- Drives a combat robot's wheel by chain from a gearmotor. The axle's sprocket has 30 teeth and must turn at a third of this one's speed.
- Chain: ANSI 35, 9.525 mm pitch, 4.78 mm between the inner plates, which are 8.6 mm high.
- Distances are from the gearmotor's mounting face. The chain's middle runs at 30 mm.
- Shaft: 12 mm, from a 15 mm shoulder at 3 mm to its end at 31 mm, with a 4 mm key whose top is 7.6 mm from the axis. The end has an M5 thread.
- Torque: up to 8 N m, with shocks, in both directions.
- It must not creep along the shaft.
- Two a year.

A third of 30 makes ten teeth, on a pitch radius of 15.4 mm. At 8 N m the chain pulls 520 N on very few teeth, so the sprocket is C45. The blank is turned and reamed, the teeth are milled and the keyway is broached.

The toothed plate is 4.3 mm thick, to run inside the chain's 4.78, and its sides are chamfered to lead the chain on.

The hub can't exceed 20 mm: the link plates pass 10.36 mm from the axis, just clear of its 10 mm radius. Over the keyway 2.2 mm of wall remain.

The hub reaches back to the shaft's shoulder, which makes the piece 29.15 mm long. Its outer face ends 1.15 mm beyond the shaft, so a screw and washer in the shaft's end clamp the sprocket and not the shaft.

CAD program (CadQuery, mm):

```python
"""Motor sprocket. A screw in the shaft's end holds its hub against the shaft's shoulder.

z = 0 is the toothed outer face, 32.15 mm from the gearmotor's mounting face, and z runs toward the gearmotor.
CHAIN_Y and BULKHEAD_Y, which is the mounting face, are counted from the robot's middle.
"""

from math import cos, radians, sin
import cadquery as cq

CHAIN_PITCH = 9.525
TOOTH_W = 4.3
SEAT_R = 2.6
MOTOR_TEETH = 10
CHAIN_Y = 66
MOTOR_SPROCKET_D = 35
MOTOR_SPROCKET_HUB = 20
TOOTH_RELIEF = (1.2, 4.8)  # ANSI B29.1 side chamfer, across and along the tooth
MOTOR_SPROCKET_FACE = CHAIN_Y + TOOTH_W / 2
MOTOR_SHAFT_D = 12
MOTOR_KEY = 4
MOTOR_KEYWAY_R = 7.8
MOTOR_SHOULDER = (15, 3)
BULKHEAD_Y = 36
MOTOR_SPROCKET_L = MOTOR_SPROCKET_FACE - BULKHEAD_Y - MOTOR_SHOULDER[1]


def polar(r, angle):
    return r * cos(radians(angle)), r * sin(radians(angle))


def pitch_radius(teeth):
    return CHAIN_PITCH / 2 / sin(radians(180 / teeth))


def spin(profile):
    """A half section of (radius, z) corners, revolved about z."""
    return cq.Workplane("XZ").polyline(profile).close().revolve(360, (0, 0, 0), (0, 1, 0))


def tooth_outline(teeth, phase):
    """Roller seats joined by flanks struck from the neighbouring seats."""
    step = 360 / teeth
    seats = [cq.Vector(*polar(pitch_radius(teeth), phase + k * step)) for k in range(teeth)]
    flank_r = CHAIN_PITCH - SEAT_R
    start = seats[0] + (seats[-1] - seats[0]) * (SEAT_R / CHAIN_PITCH)
    outline = cq.Workplane("XY").moveTo(start.x, start.y)
    for k, seat in enumerate(seats):
        ahead = seats[(k + 1) % teeth]
        root_in = seat + (ahead - seat) * (SEAT_R / CHAIN_PITCH)
        root_out = ahead + (seat - ahead) * (SEAT_R / CHAIN_PITCH)
        rise = (flank_r**2 - CHAIN_PITCH**2 / 4) ** 0.5
        peak = (seat + ahead) * 0.5 + cq.Vector(*polar(rise, phase + (k + 0.5) * step))
        bottom = seat - seat.normalized() * SEAT_R
        outline = (
            outline.threePointArc((bottom.x, bottom.y), (root_in.x, root_in.y))
            .radiusArc((peak.x, peak.y), -flank_r)
            .radiusArc((root_out.x, root_out.y), -flank_r)
        )
    return outline.close()


def toothed_plate(teeth, outside_d, phase):
    blank = cq.Workplane("XY").circle(outside_d / 2).extrude(TOOTH_W)
    plate = tooth_outline(teeth, phase).extrude(TOOTH_W).intersect(blank)
    (across, along), r = TOOTH_RELIEF, outside_d / 2
    for face, inward in ((0, 1), (TOOTH_W, -1)):
        plate = plate.cut(
            spin([(r - along, face), (r + along / 2, face), (r + along / 2, face + inward * 1.5 * across)])
        )
    return plate


def keyed_bore(d, key, to, length):
    """A through bore with lead-ins and a keyway toward +x."""
    bore = spin(
        [(0, 0), (d / 2 + 0.4, 0), (d / 2, 0.4), (d / 2, length - 0.4), (d / 2 + 0.4, length), (0, length)]
    )
    return bore.union(cq.Workplane("XY").box(to, key, length, centered=(False, True, False)))


hub, length = MOTOR_SPROCKET_HUB / 2, MOTOR_SPROCKET_L
result = (
    toothed_plate(MOTOR_TEETH, MOTOR_SPROCKET_D, 0)
    .union(spin([(0, TOOTH_W), (hub, TOOTH_W), (hub, length - 0.5), (hub - 0.5, length), (0, length)]))
    .cut(keyed_bore(MOTOR_SHAFT_D, MOTOR_KEY, MOTOR_KEYWAY_R, length))
)
```
